Background: a folding deck chair's back is held up by a U-shaped prop, made of two arms joined by a rod. The arm hangs outside the back rail and swings on it when the chair is reset or folded.

Requirements, measured from the arm's pivot:

- Pivot on a 6 mm rivet with its head on the arm's outer face. The 40.2 mm grip also holds 17 mm of back rail and two 1.6 mm washers.
- Hold the end of a 19.9 mm rod, glued, with its axis 450 mm away. The rod reaches 15 mm past the arm's inner face and must not show outside.
- Carry 540 N of compression between pivot and rod.
- Clear the floor in the lowest setting, where the rod's axis is 58 mm up and the arm slopes at 57 degrees.
- Withstand rain and sun.
- Suit left and right alike; 40,000 a year, routed in one clamping.

Compression hardly troubles a wooden arm of this length. At 31 x 20 mm in beech it would buckle at about 12 kN (π² x 12,000 x 20,700 / 450²), against 540 N. The joint to the rod sets the size instead.

The rivet's grip leaves 20 mm for the arm's thickness. A flat-bottomed hole 20 mm across and 15 mm deep takes the rod with 0.1 mm for glue, and 5 mm of wood closes it on the outside. A height of 31 mm keeps 5.5 mm of wood on each side of the hole.

The arm runs 30 mm past the rod's axis, so 20 mm of wood stands between the hole and the end, and the end still clears the floor. At the pivot it runs on 20 mm.

Both holes are on the centreline and are cut from the inner face, so one piece serves both sides. The ends are crowned and the edges rounded to 3 mm, since hands take hold here.

Bare beech does not withstand rain and sun: it greys, cracks and rots where it stays damp. So the prop is coated all over with exterior wood oil, pigmented because a clear one lets the sun through. The arm stays bare until the rod is glued in, since oil in the rod's hole would weaken the joint, and the oil goes on before the prop is riveted on, so that it reaches the pivot holes too. It soaks in and leaves no film to tighten them. Weather and hands wear it away, so the chair's instructions ask the owner to oil it again each season and to store it dry.

CAD program (OpenSCAD, mm):

```openscad
// Prop arm, of beech; oiled for outdoors once the rod is glued in.

$fn = 96;

RAIL_H = 31;
RAIL_T = 20;
EDGE_R = 3;
CROWN_R = 50;
CORNER_R = 4;
ARM_TOP = -20;
ARM_END = 480;
PROP_REACH = 450;
PIVOT_HOLE = 6.2;
TENON_L = 15;
ROD_HOLE = 20;

EDGE_STEPS = 24;
eps = 0.01;

// The rail's outline with rounded corners, drawn in by inset.
module outline(start, end, inset = 0) {
    offset(r = CORNER_R - inset)
        offset(delta = -CORNER_R)
            intersection() {
                hull()
                    for (x = [start + CROWN_R, end - CROWN_R])
                        translate([x, 0])
                            circle(r = CROWN_R, $fn = 360);
                translate([(start + end) / 2, 0])
                    square([2 * (end - start), RAIL_H], center = true);
            }
}

// A rail along x with crowned ends; its inner face is z = 0.
module rail(start, end, pivots) {
    difference() {
        translate([0, 0, -RAIL_T / 2])
            hull()
                for (i = [0 : EDGE_STEPS]) {
                    a = 90 * i / EDGE_STEPS;
                    linear_extrude(height = RAIL_T - 2 * EDGE_R * (1 - sin(a)), center = true)
                        outline(start, end, inset = EDGE_R * (1 - cos(a)));
                }
        for (x = pivots)
            translate([x, 0, -RAIL_T - eps])
                cylinder(d = PIVOT_HOLE, h = RAIL_T + 2 * eps);
    }
}

difference() {
    rail(ARM_TOP, ARM_END, pivots = [0]);
    translate([PROP_REACH, 0, -TENON_L])
        cylinder(d = ROD_HOLE, h = TENON_L + eps);
}
```
